- A prosthetic hand is carried on this part, which a brake in the forearm grips from outside and inside.
- Datum: the centre of both brake faces, x toward the elbow.
- Outer brake seat: a cup of 22.5 mm radius. Inner brake cap: a dome of 18 mm radius, 32.6 mm across, which must go in from the hand's side.
- A 10 mm stud stands on the forearm's axis through both. The hand must tilt 25° every way about it, and turn without end.
- Hand side: a spigot of 35.94 mm from x = −16 to −10, on a 39.6 mm flange whose face is at x = −16. It has three radial M2.5 threads at x = −12.8, 120° apart.
- Loads: 450 N of clamping; the brake slips at 5.9 N m in tilt and 3.8 N m in turn.
- Worn daily, in sweat and dust. Yearly need: 100.

Two concentric faces fix the shell at 4.5 mm thick, so the work lies in its two ends. I turn it inside and out from 6061, which is light, and anodise it black for a hard face against the brake.

At the elbow end the opening has to clear the stud at full tilt. I cut its edge along the stud's own flank, tilted by 25°. So the whole width of the edge meets the stud at the end of travel, and not one corner.

On the hand's side the bore stays cylindrical at 36 mm, so the 32.6 mm cap passes and the spigot fits with 0.06 mm of play. The neck outside is 39.6 mm, flush with the flange.

That leaves a 1.8 mm wall for three countersunk M2.5 screws, whose cones are 1.45 mm deep. A turn at the slipping torque loads each with 3.8 N m / 18 mm / 3 = 70 N.

The part in FreeCAD (millimetres):

```python
"""Wrist ball."""

import math
import FreeCAD as App
import Part
from FreeCAD import Vector

CLEAR = {2: 2.2, 2.5: 2.7, 3: 3.2}  # clearance holes, ISO 273 fine
MOUNT_SCREW = 2.5
BALL_R = 22.5
BALL_BORE_R = 18
NECK_R = 19.8
NECK_X = -16
WRIST_TILT = 25
BALL_SCREW_X, BALL_SCREW_ANGLES = -12.8, (0, 120, 240)
STUD_D = 10


def polar(radius, angle):
    return Vector(radius * math.cos(math.radians(angle)), radius * math.sin(math.radians(angle)), 0)


def turned(wire, axis):
    """Revolves a closed profile about an axis through the origin."""
    return Part.makeSolid(Part.Face(wire).revolve(Vector(0, 0, 0), axis, 360))


def ball_profile():
    """Corners of the hollow ball's section. Its opening is the stud's flank at full tilt."""
    opening = [polar(r, WRIST_TILT + math.degrees(math.asin(STUD_D / 2 / r))) for r in (BALL_R, BALL_BORE_R)]
    return Vector(-math.sqrt(BALL_R**2 - NECK_R**2), NECK_R, 0), *opening


def radial(angle, radius):
    """A screw's seat on the ball's neck, its z pointing outward."""
    turn = App.Placement(Vector(BALL_SCREW_X, 0, 0), App.Rotation(Vector(1, 0, 0), angle - 90))
    return turn * App.Placement(Vector(0, 0, radius), App.Rotation())


def countersink(d, depth=0.0):
    """For an ISO 10642 head whose top lies depth under z = 0."""
    profile = [(1, 0), (1, 1.12 * d), (-depth, 1.12 * d), (-depth - 1.12 * d + CLEAR[d] / 2, CLEAR[d] / 2), (-6, CLEAR[d] / 2), (-6, 0)]
    points = [Vector(-r, 0, z) for z, r in profile]
    return turned(Part.makePolygon(points + points[:1]), Vector(0, 0, 1))


def make_wrist_ball():
    neck, outer, inner = ball_profile()
    bore = Vector(0, BALL_BORE_R, 0)
    outline = Part.makePolygon([
        bore,
        Vector(NECK_X + 0.3, BALL_BORE_R, 0),
        Vector(NECK_X, BALL_BORE_R + 0.3, 0),
        Vector(NECK_X, NECK_R, 0),
        neck,
    ])
    section = Part.Wire(outline.Edges + [
        Part.Arc(neck, Vector(0, BALL_R, 0), outer).toShape(),
        Part.LineSegment(outer, inner).toShape(),
        Part.Arc(inner, polar(BALL_BORE_R, 65), bore).toShape(),
    ])
    ball = turned(section, Vector(1, 0, 0))
    for angle in BALL_SCREW_ANGLES:
        sink = countersink(MOUNT_SCREW)
        ball = ball.cut(sink.transformed(radial(angle, NECK_R).toMatrix()))
    return ball


result = make_wrist_ball()
Part.show(result)
```
